- Handwheel rim and web for a valve gearbox, turned by one gloved hand, eight turns a stroke.
- Datum: shoulder of the steel hub it is joined to for good; positive towards the user. The hub is 24 mm across, and its spigot, 17.9 mm across, stands 5.5 mm above the shoulder.
- The shaft needs about 10.4 Nm at full load; the hand should give no more than 150 N.
- Someone will heave with 250 N at the rim.
- Room: 140 mm from the axis all round, 40 mm towards the user. The gearbox wall is 99 mm behind the shoulder.
- Outdoors, wet.
- 5,000 a year, at a moderate price.

10.4 Nm at 150 N needs at least a 70 mm radius. I choose 95 mm, which brings the hand force down to about 110 N and still stays well inside the room.

At 5,000 a year a pressed wheel pays for its tools, so it is drawn from 2.5 mm DC01 sheet, a grade that draws well. The rim is a channel 25 mm deep, which gives the thin sheet its stiffness and the fingers something to hold. Eight shallow bulges round it keep a wet glove from slipping.

The centre is dished by 18 mm down to the hub's shoulder, so the hub's end stays below the wheel's front. An 18 mm hole fits over the spigot, which stands 3 mm above the sheet and leaves room for a weld all round.

Four windows leave spokes 28 mm wide. The bends of the dish and the channel have inside radii of 4.5 mm or more, so that the sheet does not tear. The rim's outer lip has 3 mm, struck to size after the draw; 2 mm would be less than the sheet's thickness, and there it would tear. It would also tear where bulges met the wall in sharp corners, so they run the wall's full depth and blend into it with inside radii of 12 mm or more. At the bulges the lip's bend ends 98 mm from the axis, so the lip reaches 99 mm; 96.5 mm would cut the bend short. The lip's cut edge lies in the user's palm, where a square edge would cut when someone heaves with 250 N; it is deburred and rounded by 0.5 mm before it is coated. Powder coating follows the welding.

The model, in build123d:

```python
"""Handwheel. Origin on the axis, in the front plane of the rim's lip; z towards the user. The hub's shoulder is at z = -18."""

from build123d import *

WHEEL_R = 95
WHEEL_T = 2.5
RIM_DEPTH = 25
DISH_DEPTH = 18
WEB_DEPTH = 3
SPOKES, SPOKE_W, WINDOW_IN, WINDOW_OUT, WINDOW_CORNER = 4, 28, 40, 62, 6
GRIPS = 8
GRIP_R = 16  # the bulges, seen from the front
GRIP_BLEND = 12  # between the bulges and the wall
LIP_R = 99
LIP_BEND = 3  # inside radius, over the sheet's thickness
LIP_ROUND = 0.5  # the cut edge lies in the palm
HUB_D = 24
HUB_SPIGOT = 18
DOWN = (Align.CENTER, Align.CENTER, Align.MAX)


def wheel_form(inset):
    """All that lies outward of the handwheel's back (inset 0) or of its front (inset WHEEL_T)."""
    wall, beyond = WHEEL_R - 3, WHEEL_R + 45
    floor, lip = inset - RIM_DEPTH, inset - WHEEL_T
    with BuildPart() as rim:  # the wall with its bulges, and the lip
        with BuildSketch(Plane.XY.offset(floor)) as plan:
            Circle(wall - inset)
            with PolarLocations(WHEEL_R - GRIP_R, GRIPS):
                Circle(GRIP_R - inset)
            fillet([v for v in plan.vertices() if Vector(v).length < wall - inset + 1], GRIP_BLEND + inset)
        extrude(amount=RIM_DEPTH)
        fillet(rim.faces().sort_by(Axis.Z)[0].edges(), 7 - inset)
        with Locations((0, 0, lip + 20)):
            Cylinder(beyond - inset, 20, align=DOWN)
        fillet([e for e in rim.edges().filter_by_position(Axis.Z, lip - 0.1, lip + 0.1) if e.length < WHEEL_R], LIP_BEND + inset)
        Hole(wall - 13)  # the section below fills this
    with BuildPart() as form:
        with BuildSketch(Plane.XZ) as section:
            Polygon((-10, -DISH_DEPTH), (HUB_D - 4, -DISH_DEPTH), (WINDOW_IN - 4, -WEB_DEPTH), (WINDOW_OUT + 3, -WEB_DEPTH), (WINDOW_OUT + 9, -RIM_DEPTH),
                    (wall - 8, -RIM_DEPTH), (wall - 8, 30), (-10, 30), align=None)
            fillet([v for v in section.vertices() if 0 < v.X < wall - 9 and v.Y < 0.1 - WEB_DEPTH], 7)
            offset(amount=-inset)
            split(bisect_by=Plane.YZ)
        revolve(axis=Axis.Z)
        add(rim.part)
    return form.part


def wheel_windows():
    with BuildSketch() as windows:
        Circle(WINDOW_OUT)
        Circle(WINDOW_IN, mode=Mode.SUBTRACT)
        with PolarLocations(WHEEL_R / 2, SPOKES):
            Rectangle(WHEEL_R, SPOKE_W, mode=Mode.SUBTRACT)
        fillet(windows.vertices(), WINDOW_CORNER)
    return windows.sketch


with BuildPart() as wheel:
    add(wheel_form(0))
    add(wheel_form(WHEEL_T), mode=Mode.SUBTRACT)
    with Locations((0, 0, 1)):
        Cylinder(LIP_R, 2 * RIM_DEPTH, align=DOWN, mode=Mode.INTERSECT)
    fillet([e for e in wheel.edges().filter_by(GeomType.CIRCLE) if round(e.radius, 1) == LIP_R], LIP_ROUND)
    with BuildSketch():
        add(wheel_windows())
        Circle(HUB_SPIGOT / 2)
    extrude(amount=-RIM_DEPTH, mode=Mode.SUBTRACT)

result = wheel.part
```
